- Closes the back of a relay socket and carries it on a 35 mm rail.
- Datum: rail centre; z = 0 at the rear.
- Rail: lips 1 mm thick, front faces at z = 4; trough 25 mm wide.
- Socket body: opening 36.7 mm wide, from y = -26 (open end) to 24.7, bearing at z = 5.2. Posts 1.4 mm deep at the open end: 2.4 wide at x = ±6.4, 1.1 at ±10. Pilot holes of 1.9 mm at (±15.5, ±9.6); M4 passages at (±16.5, 0).
- Live nuts, 8.1 x 6.4 mm, undersides at z = 8.7, centred at x = ±4.7 and ±14.1, y = ±21. Screw tips reach z = 5.7. Live strips at z = 10.3 run inward to a 17.45 mm pin circle. Both need backing.
- Latch at the lower end: 18.4 mm wide, 21 over flanges at z = 2.5 to 3.85; slides along y.
- Unplugging: 60 N, half on the upper lip.
- Live metal to rail: 3 mm air, 4 mm surface; flame class V-0.
- 100,000 a year.

The cover has to hold the rail and keep it away from live nuts, so its 1.2 mm floor is closed behind the hooks and under the nuts. Round the floor's edge, the path from nut to rail is 3.5 + 1.2 = 4.7 mm.

- **Process:** injection moulding in PBT-GF30 V0 gives feet, hooks and supports in one piece. Side slides form the hook slots, so the floor needs no windows.
- **Hooks:** two, 5 mm wide, with a 1.2 mm slot for the 1 mm lip. Each takes 15 N. At the 2.4 mm thick root the stress is 15 x 1.6 / 4.9 = 5 MPa.
- **Latch guide:** a T-slot, 18.85 and 21.45 mm wide at its mouth, holds the flanges and leaves the latch free to slide.
- **Supports:** ribs stop 0.1 mm below nuts and strips, so they take the push of screwdriver and plug. The nut ribs stand 4.9 mm apart, clear of the screw tip. The strip ribs rise to z = 10.2, past the undersides of the nuts, which begin at y = 21 - 3.2 = 17.8. Ribs that end at y = ±17.9 would overlap the nuts by 0.1 mm and could keep the cover from seating, so the strip ribs end at y = ±17.5, 0.3 mm short of the nuts.
- **Screws:** four 2.5 mm holes; the heads lie in the rail's trough, clear of its lips.
- Feet and trough ribs are cored to keep walls thin.

The model, in build123d:

```python
"""Back cover."""

from math import atan2, cos, degrees, dist, radians, sin
from build123d import *

DRAFT = 0.5
PLAY = 0.15
PIN_CIRCLE = 17.45
PINS = [(PIN_CIRCLE / 2 * sin(radians(22.5 + 45 * k)), -PIN_CIRCLE / 2 * cos(radians(22.5 + 45 * k))) for k in range(8)]
SOCKET_H = 52
END_WALL = 1.4
BARRIER_T = 1.2
FIX_PITCH = 33
FIX_D = 4.5
POCKET_Y = 9.6
TIE_X = 15.5
TIE_D = 2.2
TIE_HEAD_D = 4.2
TIES = [(i * TIE_X, j * POCKET_Y) for i in (-1, 1) for j in (-1, 1)]
RAIL_W = 35.3
RAIL_Z = 4
LIP_SLOT = 1.2
FLOOR_Z = 5.2
FOOT_RIB_Y, FOOT_RIB_W, HOOK_W = 7, 3.6, 5
BAY_PITCH = 9.4
BAY_Y = 21
NUT_W, NUT_L, NUT_T = 8.1, 6.4, 1.6
COVER_W = 3 * BAY_PITCH + NUT_W + PLAY
BAYS = [(column * BAY_PITCH, row * BAY_Y) for column, row in
        [(0.5, -1), (1.5, -1), (1.5, 1), (0.5, 1), (-0.5, 1), (-1.5, 1), (-1.5, -1), (-0.5, -1)]]
STRIP_Z = 10.3
STRIP_PLAY = 0.1
LINK_Y = 15.4
NECK_W = 1.8
LINKS = [(pin, (x, y * LINK_Y / BAY_Y)) for pin, (x, y) in zip(PINS, BAYS)]
LATCH_W = 18.4
FLANGE_W = 21
FLANGE_Z = 2.5
STOP_X, STOP_W, PULL_STOP_X, PULL_STOP_W = 6.4, 2.4, 10, 1.1


def level(z):
    return Plane.XY.offset(z)


def extrude_drafted(amount, angle=DRAFT, mode=Mode.ADD):
    """Extrudes the last sketch along Z, with sides that lean in as they leave it."""
    prisms = extrude(amount=amount, mode=Mode.PRIVATE)
    start = prisms.faces().sort_by(Axis.Z)[0 if amount > 0 else -1]
    neutral = Plane(start.center(), z_dir=(0, 0, amount))
    add([prism.draft(prism.faces().sort_by(Axis.Z)[1:-1], neutral, angle) for prism in prisms.solids()], mode=mode)


def wall_between(start, end):
    """The plan of a barrier or rib."""
    (x0, y0), (x1, y1) = start, end
    with BuildSketch() as plan, Locations(((x0 + x1) / 2, (y0 + y1) / 2)):
        Rectangle(dist(start, end), BARRIER_T, rotation=degrees(atan2(y1 - y0, x1 - x0)))
    return plan.sketch


width, top, bottom = COVER_W, SOCKET_H / 2 - END_WALL - PLAY, -SOCKET_H / 2
with BuildPart() as cover:
    with BuildSketch(level(RAIL_Z)) as floor, Locations((0, (top + bottom) / 2)):
        Rectangle(width, top - bottom)
    extrude(amount=FLOOR_Z - RAIL_Z)
    with BuildSketch(level(RAIL_Z)):
        with GridLocations(FIX_PITCH + 2, 0, 2, 1):
            SlotCenterToCenter(2, FIX_D + 0.3)
        with Locations((-STOP_X, bottom), (STOP_X, bottom)):
            Rectangle(STOP_W + 2 * PLAY, 2 * (END_WALL + PLAY))
        with Locations((-PULL_STOP_X, bottom), (PULL_STOP_X, bottom)):
            Rectangle(PULL_STOP_W + 3 * PLAY, 2 * (END_WALL + PLAY))
    extrude(amount=FLOOR_Z - RAIL_Z, mode=Mode.SUBTRACT)
    # Feet beside the rail and ribs in its trough, cored out
    with BuildSketch(level(RAIL_Z)):
        add(floor.sketch_local)
        Rectangle(width, RAIL_W, mode=Mode.SUBTRACT)
        with GridLocations(0, 2 * FOOT_RIB_Y, 1, 2):
            Rectangle(width, FOOT_RIB_W)
    extrude_drafted(-RAIL_Z)
    with BuildSketch():
        with Locations((0, (top + RAIL_W / 2) / 2)), GridLocations(11.7, 0, 3, 1):
            Rectangle(10.4, 4)
        with Locations((0, (bottom - RAIL_W / 2) / 2)), GridLocations(29, 0, 2, 1):
            Rectangle(4.8, 5.6)
        with GridLocations(0, 2 * FOOT_RIB_Y, 1, 2):
            Rectangle(2 * (TIE_X - 3), 1.2)
        with GridLocations(2 * TIE_X + 3, 2 * POCKET_Y, 2, 2):
            SlotCenterToCenter(3, TIE_HEAD_D + 0.6)
    extrude_drafted(RAIL_Z, mode=Mode.SUBTRACT)
    # Four screws tie the body to the foot; their heads lie in the rail's trough
    with Locations(*TIES):
        Hole(TIE_D / 2 + PLAY)
    # T-slot of the latch
    for slot_w, slot_z in (LATCH_W, 0), (FLANGE_W, FLANGE_Z):
        with BuildSketch(Plane.XZ.offset(-bottom)), Locations((0, (slot_z + RAIL_Z) / 2)):
            Rectangle(slot_w + 3 * PLAY, RAIL_Z - slot_z + PLAY)
        extrude(amount=bottom + RAIL_W / 2 - 1, taper=DRAFT, mode=Mode.SUBTRACT)
    # Fixed hooks behind the rail's upper lip
    edge, face = RAIL_W / 2, RAIL_Z - LIP_SLOT
    with BuildSketch(Plane.YZ.offset(-BAY_PITCH), Plane.YZ.offset(BAY_PITCH)):
        Polygon((edge + 0.5, face), (edge - 1.6, face), (edge - 1.6, face - 1.2), (edge + 0.5, 0), align=None)
    extrude(amount=HOOK_W / 2, both=True)
    # Seats of the nuts, and a rib under each strip that also stiffens the floor
    rest = STRIP_Z - STRIP_PLAY - FLOOR_Z
    with BuildSketch(level(FLOOR_Z)), Locations(*BAYS), GridLocations(NUT_W - 2, 0, 2, 1):
        Rectangle(BARRIER_T, NUT_L - 1)
    extrude_drafted(rest - NUT_T)
    with BuildSketch(level(FLOOR_Z)):
        add([wall_between(*ends) for ends in LINKS])
    extrude_drafted(rest)
    with BuildSketch(level(FLOOR_Z)):
        with Locations(*PINS):
            Circle(NECK_W / 2)
        with GridLocations(BAY_PITCH, 2 * LINK_Y + 1.2, 4, 2):  # these ends stop 0.3 short of the nuts
            SlotCenterToCenter(1.2, NECK_W, rotation=90)
    extrude_drafted(rest)

result = cover.part
```
